This is the inner panel of a drop-down oven door, 4,000 a year. It carries the glass and bears 220 N at the middle when open. Datum: hinge axis and centreline, door lying open.

- Shut, it closes between posts 570 apart, on a 13 wide seal centred on a 494 x 350 loop, 196 out.
- Inner pane: 452 x 312, same centre, bonded on top.
- Middle pane: hangs on two steel rails 280 long, same centre, welded to the panel's underside from ±238 to ±252.
- Two hinge blades slide in from the pivot edge, 14 wide, outer faces at ±267.3. They touch the panel's underside 14.2 up, with M4 threads at ±258.8, 156 and 285 out. Hinge spacing varies by 1 either way.
- Hinge arms fold in at ±265.3, needing 10 of width out to 130.
- Outer glass: 32 below the panel's underside, held by handle screws (M4, ±268, 382 out) and a rail screwed at the pivot edge (0 and ±180, 6 below the axis).
- Magnetic catch on the right side: M4 at 264 and 282 out, level with the axis.

It meets oven heat and grease.

A pan with closed corners is stiff and easy to wipe, so I draw it from 0.8 mm enamelling steel DC04EK, trim and pierce it, weld on the middle pane's rails, then enamel it. It is 564 x 429 mm and 32 mm deep, which leaves 3 mm to each post. Corners of 10 mm and a 4 mm rim radius suit the draw and the enamel.

A boss 3 mm high, 470 x 330 mm at its foot, stiffens the face and carries the pane. It stays inside the seal, whose inner edge is 481 x 337 mm. The window is 420 x 280 mm, so the pane has 16 mm of support all round.

At the pivot edge two openings 22 mm wide let the blades slide in. Slots 10.6 mm wide run 131 mm out for the arms. The blades' screws pass through slots 6.5 x 4.5 mm, long across the door, which take up the 1 mm either way between the hinges.

CAD program (FreeCAD, mm):

```python
"""Door panel."""

from math import radians, tan

import FreeCAD as App
import Part
from FreeCAD import Vector

SIDES = (-1, 1)
SHEET = 0.8
LINK = 2
M4_CLEAR = 4.5
CLEAR = 3.9
MID_Z = 278
OPEN_R = 28
PIVOT = Vector(0, -26, 82)
FACE = 15
HEEL = 5
PAN_X = 282
PAN_L = 424
SPACER = 32
WINDOW_Y = PIVOT.z - MID_Z
BOSS_W = 470
BOSS_L = 330
BOSS_H = 3
WINDOW_W = 420
WINDOW_L = 280
WINDOW_R = 12
RAIL_SCREWS = [(x, -6) for x in (-180, 0, 180)]
SLOT_END, ARM_LEAN = -131, 2
DOOR_PLAY = 1  # each hinge may stand this far off its place in the door
HANDLE_Y = -382
HANDLE_X = 268
CATCH_Y = -273
CATCH_SCREWS = [(CATCH_Y + s * 9, 0) for s in SIDES]
ARM_X = 263
PLAY = 0.3
BLADE_X = ARM_X + LINK + PLAY
SLOT_X, SLOT_W = BLADE_X + (LINK - ARM_LEAN) / 2, 3 * LINK + 2 * (PLAY + DOOR_PLAY) + ARM_LEAN
HEEL_SLOT_X, HEEL_SLOT_W, HEEL_SLOT_L = 263, 22, 7
BLADE_TAP = 8.5
BLADE_SCREW_Y = (-156, -285)
BLADE_SCREWS = [(s * (BLADE_X + LINK - BLADE_TAP), y) for s in SIDES for y in BLADE_SCREW_Y]


def rounded_rect(center, w, h, r):
    """A level wire w x h with corner radius r."""
    arcs = []
    for i, (sx, sy) in enumerate([(1, 1), (-1, 1), (-1, -1), (1, -1)]):
        corner = center + Vector(sx * (w / 2 - r), sy * (h / 2 - r), 0)
        arcs.append(Part.makeCircle(r, corner, Vector(0, 0, 1), 90 * i, 90 * (i + 1)))
    edges = []
    for arc, following in zip(arcs, arcs[1:] + arcs[:1]):
        start = arc.valueAt(arc.LastParameter)
        end = following.valueAt(following.FirstParameter)
        edges += [arc, Part.makeLine(start, end)]
    return Part.Wire(edges)


def level_edges(shape, z):
    """The edges of the shape that lie at height z."""
    return [e for e in shape.Edges if all(abs(v.Z - z) < 0.01 for v in e.Vertexes)]


def windows(points, w, h, r):
    """Cutters for windows w x h with corner radius r, through the face of the door."""
    return [
        Part.Face(rounded_rect(Vector(x, y, -SPACER), w, h, r)).extrude(Vector(0, 0, 2 * SPACER))
        for x, y in points
    ]


def door_form(inset, depth):
    """The outside of the door panel (inset 0) or its inside (inset SHEET), as a solid."""
    top = FACE - inset
    pan_outline = rounded_rect(
        Vector(0, (HEEL - PAN_L) / 2, top - depth),
        2 * (PAN_X - inset),
        PAN_L + HEEL - 2 * inset,
        10 - inset,
    )
    pan = Part.Face(pan_outline).extrude(Vector(0, 0, depth))
    pan = pan.makeFillet(4 - inset, level_edges(pan, top))

    shrink = inset * tan(radians(20))
    w, h, r = BOSS_W - 2 * shrink, BOSS_L - 2 * shrink, OPEN_R - shrink
    taper = BOSS_H * tan(radians(50))
    boss = Part.makeLoft(
        [
            rounded_rect(Vector(0, WINDOW_Y, top), w, h, r),
            rounded_rect(Vector(0, WINDOW_Y, top + BOSS_H), w - 2 * taper, h - 2 * taper, r - taper),
        ],
        True,
        True,
    )

    form = pan.fuse(boss)
    form = form.makeFillet(2.4 - inset, level_edges(form, top + BOSS_H))
    # the foot of the boss, where it meets the face of the pan
    foot = [
        e
        for e in level_edges(form, top)
        if abs(e.CenterOfMass.x) < BOSS_W / 2 + 1
        and abs(e.CenterOfMass.y - WINDOW_Y) < BOSS_L / 2 + 1
    ]
    return form.makeFillet(1.6 + inset, foot)


heel_slots = [  # the blades slide in here
    Part.makeBox(
        HEEL_SLOT_W,
        2 * HEEL_SLOT_L,
        2 * SPACER,
        Vector(s * HEEL_SLOT_X - HEEL_SLOT_W / 2, HEEL - HEEL_SLOT_L, -SPACER),
    )
    for s in SIDES
]
handle_holes = [
    Part.makeCylinder(M4_CLEAR / 2, 2 * SPACER, Vector(s * HANDLE_X, HANDLE_Y, -SPACER))
    for s in SIDES
]
rail_holes = [
    Part.makeCylinder(CLEAR / 2, 4 * HEEL, Vector(x, -2 * HEEL, z), Vector(0, 1, 0))
    for x, z in RAIL_SCREWS
]
catch_holes = [
    Part.makeCylinder(M4_CLEAR / 2, 4, Vector(PAN_X - 2, y, z), Vector(1, 0, 0))
    for y, z in CATCH_SCREWS
]

panel = door_form(0, SPACER).cut(door_form(SHEET, SPACER))
for cutters in (
    windows([(0, WINDOW_Y)], WINDOW_W, WINDOW_L, WINDOW_R),
    windows([(s * SLOT_X, (SLOT_END + HEEL - 4) / 2) for s in SIDES], SLOT_W, HEEL - 4 - SLOT_END, 1),
    heel_slots,
    windows(BLADE_SCREWS, M4_CLEAR + 2 * DOOR_PLAY, M4_CLEAR, 2),  # they take up the width between the hinges
    handle_holes,
    rail_holes,
    catch_holes,
):
    panel = panel.cut(cutters)

result = panel.removeSplitter()
Part.show(result)
```
